- One of two upright supports for the shoulder gear unit of a robot arm; this one steadies the unit's free end.
- Datum: middle of the foot on the turntable, x forward and back, y up.
- Gear unit: 86 mm diameter, axis at (-37, 148), slid in from the far side.
- A 54 mm square motor passes through at (0, 66.7), and shifts 2 mm up or down to tension a belt.
- Two M5 screws come up through the turntable at x = ±36, 5 mm from the inner face.
- Leads rise from a 32 mm grommet at x = 0, right under the support, and turn sideways below y = 23.
- A power plug is held on the outer face by one M5 screw at (-38, 42.7).
- The arm's hub turns 13 mm outward of the inner face.
- Load: about 320 N down and 730 N fore and aft at the gear unit.
- Three a year.

Ten millimetres of 6061 plate leaves 3 mm to the turning hub, and is thick enough to take M5 threads in the foot's edge, 14 mm deep. The outline and openings are laser-cut. Two faces need accuracy: the gear unit's seat, and the foot, which sets the seat's height and keeps it square. The unit has only 0.05 mm of play and must pass through both supports, while a laser-cut foot that is 0.1 mm out of square over its 10 mm would lean this one by 1.5 mm at the seat. So the foot is cut 1 mm long and milled square. The seat is then bored to 86.05 mm, with the two supports clamped together and standing on their milled feet, and gets a lead-in because the unit slides in blind. Fore and aft only the foot's screws place each support, and holes 0.1 mm off would already jam the unit. So these holes are spotted through the turntable with the unit in both seats, and the screws are tightened with it there.

The outline follows the load: a ring of 49 mm radius round the bore, about 6 mm wide, runs by tangents into a 92 mm foot. The motor's window is 56 × 60 mm, which gives 3 mm above and below for its 2 mm of adjustment. More than 9 mm of metal stays between window and bore.

At the foot an arch, 48 mm wide and 28 mm high, stands clear of the grommet and lets the leads turn out beneath it. One tapped hole takes the plug. The piece is anodised.

CAD program (build123d, mm):

```python
"""Turret cheek."""

import functools
import math
from build123d import *

PITCH = {2.5: 0.45, 3: 0.5, 4: 0.7, 5: 0.8, 6: 1.0, 8: 1.25}  # ISO 261 coarse
LEAD_IN = 0.5
SLIP = 0.05  # is added to the bore that the gear unit slips into
SERVO_200 = (54, 126, 4, 44)
CHEEK_T = 10
CHEEK_HALF = 46
CHEEK_FOOT = 36
SHOULDER = (-37, 148)
SHOULDER_SERVO = 66.7
CHEEK_RS, CHEEK_KNEE, CHEEK_ARCH = (49, 54), 106, (48, 28)  # each cheek's radius round the reducer, the top of its upright edge, its cable way
CARRIAGE_SPOTS = [(-38, -24), (38, -24), (38, 2)]
REDUCER_D = 86


def polar(radius, angle):
    return radius * math.cos(math.radians(angle)), radius * math.sin(math.radians(angle))


def flipped(spots):
    """The same spots, on a face that looks the other way."""
    return [(x, -y) for x, y in spots]


def half_section(*points):
    """The face that a turned piece is revolved from. A point is (radius, z), or (radius, z, chamfer)."""
    spots, line = [Vector(p[0], 0, p[1]) for p in points], []
    for k, (point, spot) in enumerate(zip(points, spots)):
        line += [spot + (spots[n % len(spots)] - spot).normalized() * point[2] for n in (k - 1, k + 1)] if len(point) > 2 else [spot]
    return Face(Wire.make_polygon(line))


@functools.cache
def bit(*points):
    """What a tool leaves of a hole: (diameter, depth) from the mouth down."""
    return Solid.revolve(half_section((0, 0), *((d / 2, -depth) for d, depth in points), *([(0, -points[-1][1])] if points[-1][0] else [])), 360, Axis.Z)


def plain(d, depth):
    return bit((d, 0), (d, depth))


def seat(d, depth):
    """A bore with a lead-in."""
    return bit((d + 2 * LEAD_IN, 0), (d, LEAD_IN), (d, depth))


def tapped(size, depth):
    """A blind thread; its core is drilled three pitches deeper."""
    core, drilled = round(size - PITCH[size], 1), depth + 3 * PITCH[size]
    return bit((size, 0), (size, depth), (core, depth), (core, drilled), (0, drilled + 0.3 * core))


def drill(tool, face, spots=((0, 0),)):
    """Sinks the tool into the piece being built, at each spot of that face."""
    with Locations(face), Locations(*spots):
        add(tool, mode=Mode.SUBTRACT)


def top(z):
    return Plane.XY.offset(z)


def under(z):
    """Looks down; x is kept and y is turned round."""
    return Plane((0, 0, z), (1, 0, 0), (0, 0, -1))


def end_y(way, y, x=0, z=0):
    """A face that looks along y; its first axis is x."""
    return Plane((x, y, z), (1, 0, 0), (0, way, 0))


def pair(apart):
    return [(-apart / 2, 0), (apart / 2, 0)]


def tangent_spot(centre, radius, spot, way):
    """Where a line from the spot touches the circle."""
    line = Vector(*spot) - Vector(*centre)
    touch = Vector(*centre) + Vector(*polar(radius, math.degrees(math.atan2(line.Y, line.X) + way * math.acos(radius / line.length))))
    return touch.X, touch.Y


def make_cheek(radius):
    """Its foot is y = 0. The reducer lies in its bore, the shoulder servo in its window, and the leads pass under its arch."""
    knee = (CHEEK_HALF, CHEEK_KNEE)
    with BuildPart() as part:
        with BuildSketch() as sketch:
            Polygon((-CHEEK_HALF, 0), (CHEEK_HALF, 0), knee, tangent_spot(SHOULDER, radius, knee, 1), tangent_spot(SHOULDER, radius, (-CHEEK_HALF, 0), -1), align=None)
            fillet(sketch.vertices().sort_by_distance(knee)[0], 12)
            with Locations(SHOULDER):
                Circle(radius)
            with Locations((0, SHOULDER_SERVO)):
                RectangleRounded(SERVO_200[0] + 2, SERVO_200[0] + 6, 3, mode=Mode.SUBTRACT)
            RectangleRounded(CHEEK_ARCH[0], 2 * CHEEK_ARCH[1], 10, mode=Mode.SUBTRACT)
        extrude(amount=CHEEK_T)
        drill(seat(REDUCER_D + SLIP, CHEEK_T), under(0), flipped([SHOULDER]))
        drill(tapped(5, 14), end_y(-1, 0, z=CHEEK_T / 2), pair(2 * CHEEK_FOOT))
    return part.part


blank = make_cheek(CHEEK_RS[0])
with BuildPart() as part:
    add(blank)
    drill(plain(5, CHEEK_T), top(CHEEK_T), [(x, SHOULDER_SERVO + y) for x, y in CARRIAGE_SPOTS[:1]])

result = part.part
```
